A drawer's carved front is solid wood with level grain, and it grows and shrinks in height by about 1 %. Its side walls must not hold it over that whole height. This small part, one in each front corner, makes the joint instead.

- It sits in the corner between the front's back face and the side wall's inner face, centred on the drawer's mid-height.
- The wall has a housing for it 18.2 mm wide, measured back from the front, 3 mm deep and 73 mm high with 3.5 mm corner radii.
- The front has two 2.5 mm pilot holes, 13 mm deep, 9 mm in from the wall's face and 18 mm above and below the middle.
- In the smallest drawer the floor's upper face is 34 mm below the middle.
- A 200 N tug on the knob puts 100 N on each corner.
- 4,800 a year.

With 4,800 a year and nothing to see, this should be a crosscut from planed strip: an acacia block, 21 × 18 × 66 mm.

The 66 mm length just fits above the smallest drawer's floor, 33 mm against 34 mm, and matches the straight part of the housing. It holds only 66 mm of the front's height, where 1 % is under 0.7 mm, and leaves the rest free.

The 18 mm depth fills the housing with 0.2 mm for glue. Of the 21 mm width, 3 mm goes into the wall and 18 mm lies against the front.

Two countersunk 3.8 mm holes, drilled in a jig, stand 12 mm from the housed face and 36 mm apart, in line with the pilots. They take 3.5 × 30 mm screws, which reach 12 mm into the front. The screws clamp the glue joint and could carry the 100 N alone, at 50 N each.

CAD program (CadQuery, mm):

```python
"""Cleat, lying on the face that meets the drawer's front (z = 0), with the drawer's height along y.
Its face that is housed in the drawer's side looks toward -x."""

import cadquery as cq

CLEAR = {3: 3.3, 3.5: 3.8, 4: 4.3}
HEAD = {3: 6, 3.5: 7}
DADO = 3
CLEAT_L, CLEAT_W, CLEAT_T = 66, 21, 18  # housed in a side, and screwed to the middle of the front, which swells freely above and below
CLEAT_IN = 9
CLEAT_SCREWS = (-18, 18)

result = (
    cq.Workplane("XY")
    .box(CLEAT_W, CLEAT_L, CLEAT_T, centered=(False, True, False))
    .copyWorkplane(cq.Workplane("XY", origin=(0, 0, CLEAT_T)))
    .pushPoints([(DADO + CLEAT_IN, y) for y in CLEAT_SCREWS])
    .cskHole(CLEAR[3.5], HEAD[3.5], 90)
)
```
